This piece closes a stepper motor's back, carries its rear bearing and takes its tie screws. Heights are from its back face, radii from the shaft axis.

The stator, 34.8 mm js5, has its rear face at 4.3. The 10 x 4 mm bearing lies from 1.3 to 5.3, over 0.5 mm of spring washer and shim, and carries 10 N. It stands in a rotor recess 13.6 mm across with its floor at 5.75. Two M2 screws, 27 mm apart, arrive from the front with tips at 0.2 and pull 250 N each. Insulating hoods, 4.1 mm inside and open outward, cover their threads' supports from 2.6 down to 1.7. Live pins, radius 14.6 to 15.2, reach down to 1.5, over a 0.125 mm film; their board, out to radius 16, to 1.8; the windings with their insulators, radius 9.4 to 16.3, to 2.4, but above the threads' supports only to 2.9. Square to the screw line, a lead clip 6.6 mm wide must be pressed at 1.45.

Pocket 40 mm across; tools without slides; 50,000 a year.

Die-cast A380 gives the cup, lugs and notch in one shot. Only the stator seat and bearing pocket need boring, and the lugs need threads.

The floor is 1.2 mm thick, which leaves 0.175 mm between the live pins and the film. The pocket, 10.005 mm across, goes down to 0.8 mm to hold shim and washer under the bearing. Its hub is 12.4 mm across at the top, so it enters the rotor's recess with 0.5 mm to spare all round.

Two lugs, 4 mm across and 2.6 mm high, are tapped right through. The screws enter them by 2.4 mm, about five full turns of M2. Each lug runs into the outer wall for support, on the side where its hood is open.

The notch for the leads has its floor at 1.45 mm, where it presses the clip. It is 6.9 mm wide there and opens by 4° a side up to the rim, so the tool pulls straight out. The 34.77 mm seat grips the stator by 0.03 mm.

CAD program (CadQuery, mm):

```python
"""Rear cap."""

from math import radians, tan
import cadquery as cq

BODY_D, BODY_LENGTH = 36, 15.3
OVERRUN = 20  # how far a cut runs out past the metal
SHEET = 0.5
STACK_D = 34.8
STACK_FRONT, STACK_SHEETS = 4, 14  # two sheets lie under the front cap's skirt
STACK_LENGTH = STACK_SHEETS * SHEET
STACK_REAR = STACK_FRONT + STACK_LENGTH
RING_SHEETS = 3
BEARING_D = 10
BEARING_W = 4
BEARING_GAP = 0.5  # the cores' seats run on by this much, and their ends are the bearings' shoulders
REAR_BEARING = STACK_REAR - RING_SHEETS * SHEET + BEARING_GAP
WAVE_FITTED = 0.25
SHIM_T = 0.25  # picked for each motor in steps of 0.05
OUTER_DRAFT = 1.5
INNER_DRAFT, CAST_R = 5, 0.8
ROOM_D, HUB_D = 33.1, 12.4  # at the stack's shoulder and at the hub's top
SEAT_D = STACK_D - 0.03
POCKET_D = BEARING_D + 0.005  # a close slip fit, within H7
LEAD_IN, SEAT_LEAD_IN = 0.3, 0.1
LIP_HOLE = 7
TIE_PITCH = 27
TIE_D = 2
TIE_PLACES = [(side * TIE_PITCH / 2, 0) for side in (-1, 1)]
FRONT_LENGTH = 5
REAR_D, REAR_LENGTH, REAR_EDGE_R = 35.9, 5.5, 0.6
REAR_FLOOR, LUG_D, LUG_TOP, LUG_EDGE_R, LUG_SINK_D = 1.2, 4, 2.6, 0.3, 2.3  # the lugs end just short of the coil heads
REAR_SHOULDER = BODY_LENGTH - STACK_REAR
REAR_HUB = 5.1
REAR_LIP = BODY_LENGTH - REAR_BEARING - BEARING_W - WAVE_FITTED - SHIM_T
NOTCH_WIDTH, NOTCH_FLOOR, NOTCH_DRAFT = 6.9, 1.45, 4


def slope(angle):
    return tan(radians(angle))


def turned(corners):
    """A round solid from half of its axial section, with corners (r, z)."""
    return cq.Workplane("XZ").polyline(corners).close().revolve(360, (0, 0, 0), (0, 1, 0))


def room(floor, hub, shoulder):
    """The cast room for the coil ends, between bearing hub and wall."""
    lean, top = slope(INNER_DRAFT), shoulder + FRONT_LENGTH
    return (
        turned([(0, hub), (HUB_D / 2, hub), (HUB_D / 2 + (hub - floor) * lean, floor),
                (ROOM_D / 2 - (shoulder - floor) * lean, floor), (ROOM_D / 2 + (top - shoulder) * lean, top), (0, top)])
        .faces("<Z").edges().fillet(CAST_R)
    )


def pocket(lip, hub):
    """Shaft hole and bearing pocket."""
    return turned([(0, -OVERRUN), (LIP_HOLE / 2, -OVERRUN), (LIP_HOLE / 2, lip), (POCKET_D / 2, lip),
                   (POCKET_D / 2, hub - LEAD_IN), (POCKET_D / 2 + LEAD_IN, hub), (0, hub)])


def seat(shoulder, rim):
    """The seat that centres a cap on the stack."""
    return turned([(HUB_D, shoulder), (SEAT_D / 2, shoulder), (SEAT_D / 2, rim - LEAD_IN), (SEAT_D / 2 + SEAT_LEAD_IN, rim), (HUB_D, rim)])


def lug(d, floor, top, lean):
    """A boss on a cap's floor for the tie screw at +x, run into the wall; d is at its top."""
    foot = d + 2 * (top - floor) * slope(lean)
    x, end = TIE_PITCH / 2, STACK_D / 2 - LEAD_IN
    return (
        cq.Workplane("XY", origin=(0, 0, floor))
        .moveTo(x, -foot / 2)
        .lineTo(end, -foot / 2)
        .lineTo(end, foot / 2)
        .lineTo(x, foot / 2)
        .threePointArc((x - foot / 2, 0), (x, -foot / 2))
        .close()
        .extrude(top - floor, taper=lean)
        .faces(">Z").edges().fillet(LUG_EDGE_R)
    )


def lead_notch():
    wide = NOTCH_WIDTH / 2 + OVERRUN * slope(NOTCH_DRAFT)
    return (
        cq.Workplane("XZ", origin=(0, HUB_D, 0))
        .polyline([(-NOTCH_WIDTH / 2, NOTCH_FLOOR), (NOTCH_WIDTH / 2, NOTCH_FLOOR), (wide, NOTCH_FLOOR + OVERRUN), (-wide, NOTCH_FLOOR + OVERRUN)])
        .close()
        .extrude(-BODY_D)
    )


def rear_cup():
    """The cup as cast."""
    rim = REAR_LENGTH
    boss = lug(LUG_D, REAR_FLOOR, LUG_TOP, INNER_DRAFT)
    return (
        turned([(0, 0), (REAR_D / 2, 0), (REAR_D / 2 + rim * slope(OUTER_DRAFT), rim), (0, rim)])
        .faces("<Z").edges().fillet(REAR_EDGE_R)
        .cut(room(REAR_FLOOR, REAR_HUB, REAR_SHOULDER))
        .union(boss)
        .union(boss.rotate((0, 0, 0), (0, 0, 1), 180))
        .cut(lead_notch())
    )


result = (
    rear_cup()
    .cut(pocket(REAR_LIP, REAR_HUB))
    .cut(seat(REAR_SHOULDER, REAR_LENGTH))
    .copyWorkplane(cq.Workplane("XY", origin=(0, 0, LUG_TOP)))
    .pushPoints(TIE_PLACES)
    .cskHole(TIE_D, LUG_SINK_D, 90)
)
```
